- Carries two thin tubes on the rotor of a vacuum pump. The tubes drag gas along fixed grooved walls.
- Datum: the underside of the 40 mm rotor disc hub that rests on this part. Depths go down from it.
- Shaft: 22.07 mm, js6, down to 15.25 mm.
- Tubes: 100 and 80 mm outside, 2 mm wall, hanging down from 8.25 mm depth. Spinning free, they would grow 0.24 and 0.12 mm in radius.
- Fixed parts: a 114 mm bore down to 13.25 mm, then 101.1 mm. Between the tubes, a ring from 87 to 95.4 mm diameter reaches up to 9.25 mm. From 87 mm in to its 80.9 mm bore it reaches 13.25 mm. A 52 mm motor column ends at 20.25 mm.
- 60,000 rpm, up to 90 °C.
- Holds M3 balance screws up to 5 mm long, reached from below.
- Gas may pass only round the outer rim, not through the part.

The tubes want to grow more than a solid web does, so I seat each one inside a lip. Speed then presses the glued joint shut instead of peeling it. The seats are 100.05 and 80.05 mm, which leaves a 0.025 mm glue line, and the lips are 2 mm thick and 4 mm deep. The tubes butt on the web, which sets their height.

The web is 5 mm thick and its rim runs at 327 m/s, which calls for 7075-T6. A boss of 50 mm below and one of 40 mm above lengthen the bore to 14.25 mm. It is 0.036 mm a side smaller than the shaft, for a shrink fit. A 3 mm round leads the lower boss into the web.

The hub is turned, with bore and both seats finished in one chucking so that the tubes run true. Twelve M3 holes at 22 mm radius are blind, 6 mm of full thread, so no gas slips through them.

The part in build123d (millimetres):

```python
"""Drag hub. The part's origin is the underside of its lower boss, 14.25 mm below the brief's datum, and z points up.
Names that end in _Z are heights in the pump.
"""

from math import cos, radians, sin
from build123d import *

M3 = (3, 0.5)
STACK_Z = 104
GAP = 1
SHORT_STAGE = 7
TALL_STAGE = 11
MIDDLE_DISC = dict(bore=12, shrink=0.025, hub=20, high=TALL_STAGE, crown=2.25, root=27, tip=56, row=5, blades=20, angle=30, thick=0.8)
LOWER_DISC = dict(MIDDLE_DISC, bore=11.5, shrink=0.03, high=SHORT_STAGE, root=41, row=2.5, blades=32, angle=22)
BALANCE_R, BALANCE_HOLES = 22, 12  # up to four screws of three lengths leave under 0.16 g mm in a plane: grade G2.5
LOWER_Z = [STACK_Z + k * SHORT_STAGE for k in range(2)]
UPPER_Z = [LOWER_Z[-1] + SHORT_STAGE + k * TALL_STAGE for k in range(4)]
CUP_Z = UPPER_Z[-1] - GAP + MIDDLE_DISC["crown"]
MIDDLE_DISC_Z = CUP_Z - 3 * TALL_STAGE
LOWER_DISC_Z = MIDDLE_DISC_Z - 3 * SHORT_STAGE
OUTER_SLEEVE_R = 50
INNER_SLEEVE_R = 40
HUB_Z = 84
HUB_BORE_R = 11
BOSS_R = 25
BALANCE_DEPTH = 6
WEB_Z = 90
WEB_T = 5
WEB_ROUND = 3
LIP_T = 2
LIP_H = 4
BOND = 0.025  # glue line
DOWN = (Align.CENTER, Align.CENTER, Align.MAX)


def polar(r, angle, z=0):
    return (r * cos(radians(angle)), r * sin(radians(angle)), z)


def above(level, profile):
    """A profile in the pump's heights, measured from a piece's own origin."""
    return [(r, z - level, *corner) for r, z, *corner in profile]


def outline(corners):
    """The face inside a list of corners."""
    with BuildSketch() as sketch:
        with BuildLine():
            Polyline([c[:2] for c in corners], close=True)
        make_face()
        for x, y, size in (c for c in corners if len(c) == 3):
            corner = sketch.vertices().sort_by_distance((x, y, 0))[0]
            (fillet if size > 0 else chamfer)(corner, abs(size))
    return sketch.face()


def turned(profile, mode=Mode.ADD):
    revolve(Plane.XZ * outline(profile), Axis.Z, mode=mode)


def bore(d, depth):
    Cylinder(d / 2, depth, align=DOWN, mode=Mode.SUBTRACT)


def tapped(thread, depth):
    d, pitch = thread
    bore(d, depth)
    bore(round(d - pitch, 1), depth + 3 * pitch)


BALANCE_PLACES = [polar(BALANCE_R, k * 360 / BALANCE_HOLES) for k in range(BALANCE_HOLES)]
DRAG_HUB = above(HUB_Z, [
    (HUB_BORE_R, HUB_Z, -0.3), (BOSS_R, HUB_Z, -0.3), (BOSS_R, WEB_Z, WEB_ROUND),
    (INNER_SLEEVE_R + BOND, WEB_Z), (INNER_SLEEVE_R + BOND, WEB_Z - LIP_H), (INNER_SLEEVE_R + LIP_T, WEB_Z - LIP_H), (INNER_SLEEVE_R + LIP_T, WEB_Z, 1),
    (OUTER_SLEEVE_R + BOND, WEB_Z), (OUTER_SLEEVE_R + BOND, WEB_Z - LIP_H), (OUTER_SLEEVE_R + LIP_T, WEB_Z - LIP_H),
    (OUTER_SLEEVE_R + LIP_T, WEB_Z + WEB_T, -0.3), (LOWER_DISC["hub"], WEB_Z + WEB_T, 1.5), (LOWER_DISC["hub"], LOWER_DISC_Z, -0.3), (HUB_BORE_R, LOWER_DISC_Z, -0.3)])

with BuildPart() as hub:
    turned(DRAG_HUB)
    with Locations(*BALANCE_PLACES), Locations(Rot(X=180)):
        tapped(M3, BALANCE_DEPTH)  # blind, so that no gas passes the drag stages by

result = hub.part
```
